Each folding arm of a small quadcopter is a hollow beam in two halves, with the motor's two leads inside; this upper half grips the motor, which sheds about 0.7 W, and takes a 10 N finger on its outer end. In mm from the pivot's axis, arm along +x, heights from the ground: the lower half meets it at z 16.5 with a root 8.2 across, a beam narrowing from 7.4 at x 1.5 to 5.4 at x 16.5, and a round end 10.6 across at x 19.5. That half also offers a sleeve 5.1 across up to z 18.3 round the pivot, and an arch 4 wide inside, 5.9 out from the motor's axis, its bar's underside at z 18.4. The pivot post is 3.5 across under a roof at z 22.4; the motor, 7 across with a 0.3 chamfer round its front edge, has its front face at z 25.5, and a propeller turns above z 26.8. Yearly need: 800,000.

The motor's fit decides this piece. A collar bored 6.94 mm grips the 7 mm can over 1.6 mm of its length, up to the can's chamfer, and a 0.8 mm ring with a 5 mm hole stops its face at z 25.5. The collar ends at z 26.3, 0.5 mm under the propeller.

Polypropylene stretches over the can and survives knocks. Walls are 0.7 mm. The inside is open at z 16.5, so a two-half mould draws it. Three windows let cooling air in beside the can; they are cut from below, just through the collar's wall, and need no slide.

A barb 3 mm wide passes into the lower half's arch and hooks 0.4 mm under its bar, with 0.05 mm of play. At the pivot a 3.7 mm bore runs on the post, and the root stops 0.1 mm below the roof. Three ribs centre the root on the sleeve.

The model, in FreeCAD:

```python
"""Arm top."""

import math

import FreeCAD as App
import Part
from FreeCAD import Vector

WALL = 0.7
RIB_DRAFT = 0.7
SEAM = 16.5  # where the arm's halves meet
ARM_LENGTH = 19.5
POST_D = 3.5
ROOT_R = 4.1
ROOT_Z = (11.4, 22.3)
BEAM = [(1.5, 3.7, 12.2, 20.4), (16.5, 2.7, 13.7, 19.8)]  # x, half width, underside, top
RIDGE_W, RIDGE_Z = 2.4, 21.1
POD_R = 5.3
POD_STEP = 23.6
CAP_R = 4.35
CAP_TOP = 26.3
CAP_HOLE = 5
CAP_WINDOW = (1.8, 25.2)
CAP_SLOT = 4.6
HOOK_BAR = 1.1
HOOK_R = (5.9, 6.7)
HOOK_Z = (13.6, 19.5)
BARB_W = 3
BARB_CATCH = 0.4
POD_END = 0.8
SLEEVE_TOP = 18.3
MOTOR_PRESS = 0.06
SNAP_PLAY = 0.05
MOTOR_D = 7
MOTOR_TOP = CAP_TOP - POD_END

UP = Vector(0, 0, 1)


def polygon(points):
    return Part.makePolygon(points + points[:1])


def oblong(x0, x1, y0, y1, z):
    return polygon([Vector(x0, y0, z), Vector(x1, y0, z), Vector(x1, y1, z), Vector(x0, y1, z)])


def drawn(outline, z0, z1, lean):
    """An outline drawn from z0 to z1, narrowing by its draft."""
    x0, x1, y0, y1 = outline
    inset = abs(z1 - z0) * math.tan(math.radians(lean))
    end = oblong(x0 + inset, x1 - inset, y0 + inset, y1 - inset, z1)
    return Part.makeLoft([oblong(x0, x1, y0, y1, z0), end], True, True)


def turned(profile, x=0.0, start=0):
    """A solid of revolution about an upright axis, from (r, z) points."""
    face = Part.Face(polygon([Vector(r, 0, z) for r, z in profile]))
    solid = face.revolve(Vector(0, 0, 0), UP, 360)
    return solid.rotated(Vector(0, 0, 0), UP, start).translated(Vector(x, 0, 0))


def beam(up, inset=0.0):
    """The oval beam above or below the seam."""
    ovals = []
    for x, width, bottom, top in BEAM:
        height = (top - SEAM if up else SEAM - bottom) - inset
        oval = Part.Ellipse(Vector(x, 0, SEAM + height), Vector(x, inset - width, SEAM), Vector(x, 0, SEAM))
        ovals.append(Part.Wire(oval.toShape()))
    return Part.makeLoft(ovals, True)


def barb():
    tip, catch = HOOK_R[0] + BARB_CATCH, HOOK_Z[1] - HOOK_BAR - SNAP_PLAY
    lug = turned([(POD_R - 0.4, SEAM + 0.1), (POD_R - 0.1, SEAM + 0.1), (tip, catch - 0.5), (tip, catch), (POD_R - 0.4, catch)], ARM_LENGTH, 180)
    return lug.common(Part.makeBox(8, BARB_W, catch - SEAM, Vector(ARM_LENGTH, -BARB_W / 2, SEAM)))


def cap_vents():
    """Channels up the inside of a pod that break out of the collar; the wash runs in through them, down the can and out of notches in the lower half."""
    width, top = CAP_WINDOW
    openings = drawn((0, 6, -CAP_SLOT / 2, CAP_SLOT / 2), POD_STEP + 0.7, POD_STEP - 2, -RIB_DRAFT)
    openings = openings.fuse(drawn((-width / 2, width / 2, -6, 6), top, POD_STEP - 2, -RIB_DRAFT)).removeSplitter()
    openings = openings.common(turned([(0, POD_STEP - 2), (CAP_R + 0.11, POD_STEP - 2), (CAP_R + 0.04, CAP_TOP), (0, CAP_TOP)], start=180))
    return openings.translated(Vector(ARM_LENGTH, 0, 0))


root_top, bore, inner = ROOT_Z[1], POST_D / 2 + 0.1, POD_R - WALL
ceiling = root_top - 1.1

root = turned([(0, SEAM), (ROOT_R, SEAM), (ROOT_R - 0.1, root_top - 0.3), (ROOT_R - 0.4, root_top), (0, root_top)])
pod = [(0, SEAM), (POD_R, SEAM), (POD_R - 0.1, POD_STEP - 0.4), (CAP_R + 0.45, POD_STEP), (CAP_R, POD_STEP), (CAP_R - 0.05, CAP_TOP - 0.3), (CAP_R - 0.35, CAP_TOP), (0, CAP_TOP)]

foot = (RIDGE_W + 1.2) / 2
crest = foot - 2.4 / math.tan(math.radians(76))
ridge = Part.Face(polygon([Vector(BEAM[0][0], y, z) for y, z in [(-foot, RIDGE_Z - 2.4), (foot, RIDGE_Z - 2.4), (crest, RIDGE_Z), (-crest, RIDGE_Z)]]))
ridge = ridge.extrude(Vector(BEAM[1][0] - BEAM[0][0], 0, 0))
ridge = ridge.makeFillet(0.5, [e for e in ridge.Edges if e.CenterOfMass.z > RIDGE_Z - 0.01 and e.BoundBox.XLength > 1])

arm = root.multiFuse([turned(pod, ARM_LENGTH), beam(True), barb(), ridge]).removeSplitter()
arm = arm.cut(Part.makeBox(50, 20, 10, Vector(-10, -10, SEAM - 10)))

# Rooms for the leads, the post and the motor, and three ribs that centre on the bottom half's sleeve
arm = arm.cut(beam(True, WALL))
arm = arm.cut(drawn((BEAM[0][0], BEAM[1][0], WALL - RIDGE_W / 2, RIDGE_W / 2 - WALL), RIDGE_Z - WALL, SEAM, -8))
room = [(0, SEAM), (ROOT_R - WALL, SEAM), (ROOT_R - WALL - 0.1, ceiling), (bore, ceiling), (bore, root_top - 0.3), (bore + 0.3, root_top), (0, root_top)]
arm = arm.cut(turned(room))
rib = drawn((bore + WALL + 0.05, ROOT_R - 0.4, -WALL / 2, WALL / 2), SLEEVE_TOP - 1.2, ceiling + 0.3, -RIB_DRAFT)
arm = arm.multiFuse([rib.rotated(Vector(0, 0, 0), UP, angle) for angle in (75, 180, 285)]).removeSplitter()
seat = (MOTOR_D - MOTOR_PRESS) / 2
room = [(0, SEAM), (inner, SEAM), (inner - 0.1, POD_STEP - 0.9), (seat + 0.4, POD_STEP - 0.6), (seat, POD_STEP), (seat, MOTOR_TOP), (CAP_HOLE / 2, MOTOR_TOP), (CAP_HOLE / 2, CAP_TOP), (0, CAP_TOP)]
arm = arm.cut(turned(room, ARM_LENGTH))
arm = arm.cut(cap_vents())

result = arm.removeSplitter()
Part.show(result)
```
